- Holds one end of the thin steel strip that covers a linear module's opening.
- The strip is 138 mm wide and 0.15 mm thick, and laps 28 mm onto a flat end block at least 200 mm wide.
- The block has two M4 threads, 8 mm deep, 14 mm from the profile's end and 57 mm to each side of the middle. The strip is punched to match.
- Felt wipers on the carriages drag the strip along, with up to about 60 N (estimate).
- The strip's end must lie flat over its whole width, with no edge that catches a sleeve.
- No carriage passes over this place. On one bridge, though, the plugs of the column's motor do, 8 mm above the block.
- 320 a year, in a dusty warehouse.

A strip only 0.15 mm thick would tear or curl if two screw heads held it alone. It needs a flat bar across its whole width. I cut the bar by laser from 3 mm 6061-T6 sheet, then tumble it and anodise it black. There is nothing to bend or mill.

The bar is 150 mm long, so it covers the 138 mm strip with 6 mm to spare at each end. Its width of 28 mm equals the lap. Corners of 3 mm radius and tumbled edges don't catch.

Two 4.5 mm holes, 114 mm apart, match the block's threads. M4 x 10 button-head screws then reach almost 7 mm into the aluminium, 1.7 times their diameter. Their heads are 2.2 mm high, so strip, bar and heads stand 5.35 mm above the block and stay 2.65 mm under the motor's plugs. Cap heads, 4 mm high, would leave only 0.85 mm. The drag of 60 N is small for two M4 screws, and the strip's own holes back up the friction.

CAD program (build123d, mm):

```python
"""Strip clamp. The origin is the middle of its underside, 14 mm from the profile's end."""

from build123d import *

EDGE = 3
STRIP_LAP = 28
STRIP_SCREW_Y = 57
STRIP_CLAMP_W, STRIP_CLAMP_T = 150, 3
CLEAR = {3: 3.4, 4: 4.5, 5: 5.5, 6: 6.6, 8: 9}
CUT = Mode.SUBTRACT

with BuildPart() as clamp:
    with BuildSketch():
        RectangleRounded(STRIP_LAP, STRIP_CLAMP_W, EDGE)
        with GridLocations(1, 2 * STRIP_SCREW_Y, 1, 2):
            Circle(CLEAR[4] / 2, mode=CUT)
    extrude(amount=STRIP_CLAMP_T)

result = clamp.part
```
